An autosampler's arm slides through its turret on two parallel rods, which are fixed to the arm. Design the rod. Distances run backwards from the front seat's inner face, x=0.
- Seats in the arm: half-round, for 5 mm, 5 mm long, with inner faces at x=0 and x=188. Plates clamp the rod in both.
- End plates stand at x=−7.5 and x=195.5.
- Each rod runs in two dry polymer bushes, bore 5.03 mm, 5 mm long, 55 mm between centres. Stroke: 116 mm. At assembly the rod is pushed through them.
- Worst load: the turret's 1.26 N m gives 8.7 N at a claw 145 mm out. The front bush then presses each rod sideways with 8.7 × 172.5 / 55 / 2 = 14 N, at x=75.
- Never oiled; cleaned with isopropanol.
- Two per tray, 6,000 a year.

Nothing on this rod needs a shoulder, groove or thread, since the arm clamps it from outside. It is a plain solid bar, sawn and ground.

The diameter is 4.98 mm, which leaves 0.05 mm in the bushes. The length is 197 mm: 188 mm between the seats and 4.5 mm in each. That is 6 mm less than the distance between the end plates, so the length needs no close tolerance. But the rod must be set midway before the plates are tightened: pushed against one end plate, it would reach only 1.5 mm into the other seat.

Taken as simply supported, the rod sees 14 × 75 × 113 / 188 = 630 N mm. On a section modulus of 12.1 mm³ that is 52 MPa, and it bends by about 0.3 mm. Stainless 303 carries this easily.

It also needs no oil against rust, and a ground surface is kind to dry bushes. Tumbling breaks the sawn edges, which would otherwise shave the bushes as the rod is pushed in. Passivating then cleans the surface of free iron.

CAD program (FreeCAD, mm):

```python
"""Guide rod."""

import FreeCAD as App
import Part
from FreeCAD import Vector

ROD_D = 5
ROD_LENGTH = 197

d = ROD_D - 0.02
length = ROD_LENGTH

piece = Part.makeCylinder(d / 2, length)

result = piece
Part.show(result)
```
